A sprung drive wheel on a mobile robot hangs on a rocker, and the rocker's pin is held at each end by one of these pieces, welded upright on a steel floor plate. The pin is 15.97 mm in diameter and its axis lies 25 mm above the plate; the two pieces of a pair stand 40.6 mm apart, face to face. The pin's head is 38 mm across and bears on the outer piece, where an M5 screw 13.5 mm above the axis stops it turning. When a hump lifts the machine on to its drive wheels, one piece takes up to 4.5 kN across the pin. Use is indoors and dry, and 600 are needed a year.

The piece is a short upright with one accurate hole, so it is laser cut from 10 mm S235 plate, which welds readily to the floor. On the pin the worst load gives 4,500 / (16 × 10) = 28 MPa.

The top is rounded to 24 mm radius about the axis, which leaves 16 mm of steel round the bore. The sides spread to a 68 mm foot for the weld.

The 16 mm bore is reamed after welding, in line with the opposite piece, because weld distortion would otherwise tilt the pin. The M5 thread goes right through, 3 mm clear of the bore and 8 mm from the edge. Only the outer piece uses it, but having it in both lets one drawing serve all four places.

CAD program (CadQuery, mm):

```python
"""Pivot cheek, drawn lying flat. y is the height above the ground: the foot stands on the floor plate at y = 33."""

import cadquery as cq

FLOOR_Z, FLOOR_T = 25, 8
FLOOR_TOP = FLOOR_Z + FLOOR_T
PLATE_T = 10
PIVOT_Z = 58
PIN_D = 16
PIN_LOCK = 13.5

cheek = (
    cq.Workplane("XY")
    .moveTo(-34, FLOOR_TOP)
    .lineTo(34, FLOOR_TOP)
    .lineTo(24, PIVOT_Z)
    .threePointArc((0, PIVOT_Z + 24), (-24, PIVOT_Z))
    .close()
    .extrude(PLATE_T)
    .faces(">Z")
    .workplane(origin=(0, PIVOT_Z, PLATE_T))
    .hole(PIN_D)
    .center(0, PIN_LOCK)
    .hole(5)
)

result = cheek
```
